A 1,600 kg machine stands on four levelling feet with M24 studs. Its floor beams are box tubes with walls only 6 mm thick, so each foot needs something sturdier to screw into.

Requirements, with heights from the floor:
- The beam's flat underside is at 80 mm, with a 25 mm hole where the stud passes up into the tube.
- The foot's hub reaches 32 mm, and a lock nut 12 mm thick and 36 mm across flats must fit between hub and this part. At least 5 mm must remain for lowering the machine.
- On an uneven floor two feet may carry everything: 8 kN each.
- The part becomes a permanent piece of the steel frame, which is painted.
- 1,200 a year.

M24 has a 3 mm pitch, so the beam's own wall would hold only two turns. This ring is 25 mm high and holds eight. At 8 kN the thread sees roughly 8,000 / (π x 22 x 25 x 0.75) = 6 MPa.

The height is bounded from below: 80 − 32 − 12 − 5 leaves 31 mm, and 25 mm leaves 11 mm for lowering.

It is turned from 60 mm round bar in S235, which welds to the beam without preheating. The outside diameter covers the 25 mm hole with 17.5 mm of ring all round, leaves room for the weld outside, and gives the lock nut a full seat. The load presses the ring against the beam, so the weld mainly keeps it in place.

The lower outer edge has a 1 mm chamfer. Bar, bore, thread and parting off are one setting on the lathe.

CAD program (CadQuery, mm):

```python
"""Foot boss. z = 0 is its lower face, 55 above the floor; its upper face lies against the beam."""

import cadquery as cq

BOSS = (60, 25)

d, high = BOSS
result = (
    cq.Workplane("XY")
    .circle(d / 2)
    .extrude(high)
    .faces("<Z")
    .edges()
    .chamfer(1)
    .faces(">Z")
    .workplane()
    .hole(2 * 12)
)
```
